- Carry and turn the disc of a DN80 butterfly valve. The stem goes in from above, past seals already fitted.
- Heights are from the disc's centre.
- Disc: 14 mm bore from −36 to 12 mm, 14.02 mm square up to 32 mm, then an 18.5 mm recess up to 36 mm.
- Bushes: 14 mm bore from −62 to −47 mm; 18 mm bore from 47 to 67 mm and from 117 to 135 mm.
- Seals: two 17 × 3 mm O-rings in a 23 mm pocket, 110 to 117 mm.
- Foot plug: top at −67.5 mm.
- Drive sleeve: 14.02 mm square hole, 145.2 to 163.2 mm.
- Water at 16 bar puts 7.6 kN on the disc, shared by the bushes above and below it. Torque is 40 Nm.
- Pressure must not drive the stem out; the neck, 26 mm inside, has a retaining ring at 139 mm and an 18 × 25 × 1 mm washer under it.
- With the drive off, the disc's position must show.
- 3,000 a year, in water up to 100 °C.

Bending decides the material. The weakest section is the 13.95 mm neck just above the disc's square, 24.8 mm from the middle of the nearest upper bush. It sees 3.8 kN × 24.8 mm / 266 mm³ = 354 MPa. I use 420 stainless, turned from bar, hardened to 34 HRC and ground on the journals.

The lower journal is 13.95 mm and the upper 17.95 mm, so the stem passes down through the disc. A 13.97 mm square drives the disc and another takes the sleeve.

The O-rings, 17 mm inside, must slide over the square's corners and the start of the upper journal, both 17.95 mm across. Each has an 18° cone, so that no edge cuts them.

Water at the seals pushes up with 253 mm² × 1.6 MPa = 405 N. A circlip groove at 136.5 mm lets a clip catch under the neck's ring, through the washer between them. The clip's rim and the ring's opening are both about 22 mm across, so without the washer the clip could slip through. The groove lies above the seals and never passes them.

A 2 mm groove across the top lies along the disc and shows its position.

The model, in FreeCAD:

```python
"""Stem."""

import math
import FreeCAD as App
import Part
from FreeCAD import Vector

PAD_Z = 145
DISC_H = 72
HUB_RECESS = (18.5, 4)
STEM_D, TAIL_D, STEM_SQUARE, PLAY = 18, 14, 14, 0.05  # ISO 5211 F05 square
STEM_END, STEM_TOP, DRIVE_L = -61, PAD_Z + 15, 24
GLAND_Z = 117
GLAND_L = 18
GLAND_TOP = GLAND_Z + GLAND_L
STEM_MARK = (2, 1)
SEAL_RAMP = 18  # ISO 3601-2 lead-in for O-rings
SEAL_SLOPE = math.tan(math.radians(SEAL_RAMP))
STEM_R, TAIL_R, DRIVE_Z = (STEM_D - PLAY) / 2, (TAIL_D - PLAY) / 2, DISC_H / 2 - DRIVE_L
STEM_PROFILE = [
    (TAIL_R - 0.7, STEM_END), (TAIL_R, STEM_END + 0.7 / SEAL_SLOPE), (TAIL_R, DRIVE_Z + 0.5),
    (STEM_R - 1, DRIVE_Z + 1.5), (STEM_R, DRIVE_Z + 1.5 + 1 / SEAL_SLOPE), (STEM_R, STEM_TOP - 1), (STEM_R - 1, STEM_TOP),
]
STEM_GROOVES = [(17, GLAND_TOP + 1.5, 1.3)]  # DIN 471 18, on the dry side of the seals
STEM_FLAT = (STEM_SQUARE - 0.03) / 2
STEM_SQUARES = [(DRIVE_Z, DISC_H / 2 - HUB_RECESS[1] + 0.2), (PAD_Z + 0.2, STEM_TOP + 1)]
DRIVE_END = STEM_SQUARES[0][1]
STEM_NECK = [(TAIL_R + 3, DRIVE_END + 1 + 3 / SEAL_SLOPE), (TAIL_R, DRIVE_END + 1), (TAIL_R, DRIVE_END), (TAIL_R + 3, DRIVE_END - 3)]  # its cone leads the journal into the seals


def revolved(*corners):
    """The outline (radius, place along the axis) turned about Z."""
    points = [Vector(r, 0, z) for r, z in corners]
    face = Part.Face(Part.makePolygon(points + points[:1]))
    return face.revolve(Vector(0, 0, 0), Vector(0, 0, 1), 360)


def turned(profile):
    return revolved((0, profile[0][1]), *profile, (0, profile[-1][1]))


def groove(shaft, grooves):
    for d, middle, w in grooves:
        shaft = shaft.cut(revolved((d / 2, middle - w / 2), (d, middle - w / 2), (d, middle + w / 2), (d / 2, middle + w / 2)))
    return shaft


def flats(shaft, w, h, z0, z1):
    """Cuts a shaft down to w x h between two heights."""
    waste = Part.makeCylinder(w + h, z1 - z0, Vector(0, 0, z0))
    waste = waste.cut(Part.makeBox(w, h, z1 - z0, Vector(-w / 2, -h / 2, z0)))
    return shaft.cut(waste)


stem = turned(STEM_PROFILE)
stem = groove(stem, STEM_GROOVES)
for z0, z1 in STEM_SQUARES:
    stem = flats(stem, 2 * STEM_FLAT, 2 * STEM_FLAT, z0, z1)
stem = stem.cut(revolved(*STEM_NECK))
stem = stem.cut(Part.makeBox(STEM_D, STEM_MARK[0], 2 * STEM_MARK[1], Vector(-STEM_D / 2, -STEM_MARK[0] / 2, STEM_TOP - STEM_MARK[1])))

result = stem.removeSplitter()
Part.show(result)
```
